Every belt roller in this conveyor runs on two sealed ball bearings, 10 x 19 x 5 mm, on a fixed axle of 9.98 to 10 mm. Between each bearing's outer face and the side plate, which is mostly aluminium, there are 2.5 mm to fill. In eight places the plate has a 10.1 mm wide slot there, in which the axle is adjusted.

Whatever goes there must pass the clamping force of an M6 screw, about 6 kN, from the plate to the bearing's inner ring, which is 12.9 mm across. It must not touch the seal or the outer ring. The roller turns round it: its 19 mm bore reaches over the 2 mm nearest the bearing. Dust from belt wear should be kept off the seal. There are 48 of these places in a conveyor, so 4,800 a year.

At 4,800 a year this should come off a bar lathe complete, so it is a plain stepped ring of free-cutting steel, turned, reamed and parted in one chucking.

It is 2.5 mm long, the width of the gap. Toward the bearing a nose of 12.4 mm, 0.5 mm high, bears on the inner ring only and keeps the rest clear of the seal. Inside, the ring's 0.3 mm chamfer takes some of the contact; 32 mm² remain, so 6 kN is about 185 MPa, fine for steel.

The body is 18 mm across. That gives 175 mm² on the soft aluminium plate, or 34 MPa, and 83 mm², or 72 MPa, across a slot. It also fills the roller's 19 mm bore to within 0.5 mm all round, which shields the seal from dust. The bore is 10.05 mm and slides over the axle.

The part in build123d (millimetres):

```python
"""Axle collar. Clamps an inner ring with its nose, gives the axle a wide foot on the cheek, and shields the bearing's seal."""

from build123d import *

AXLE_SHOULDER = 12.4
AXLE_COLLAR_D, AXLE_COLLAR_L, AXLE_COLLAR_NOSE, AXLE_COLLAR_BORE = 18, 2.5, 0.5, 10.05


def half_section(points):
    """The half section (radius, z) of a round piece."""
    with BuildSketch(Plane.XZ) as section:
        Polygon(*points, align=None)
    return section.sketch


AXLE_COLLAR = [(AXLE_SHOULDER / 2, 0), (AXLE_SHOULDER / 2, AXLE_COLLAR_NOSE), (AXLE_COLLAR_D / 2, AXLE_COLLAR_NOSE), (AXLE_COLLAR_D / 2, AXLE_COLLAR_L)]

with BuildPart() as collar:
    revolve(half_section([(0, 0), *AXLE_COLLAR, (0, AXLE_COLLAR_L)]), Axis.Z)
    Hole(AXLE_COLLAR_BORE / 2)

result = collar.part
```
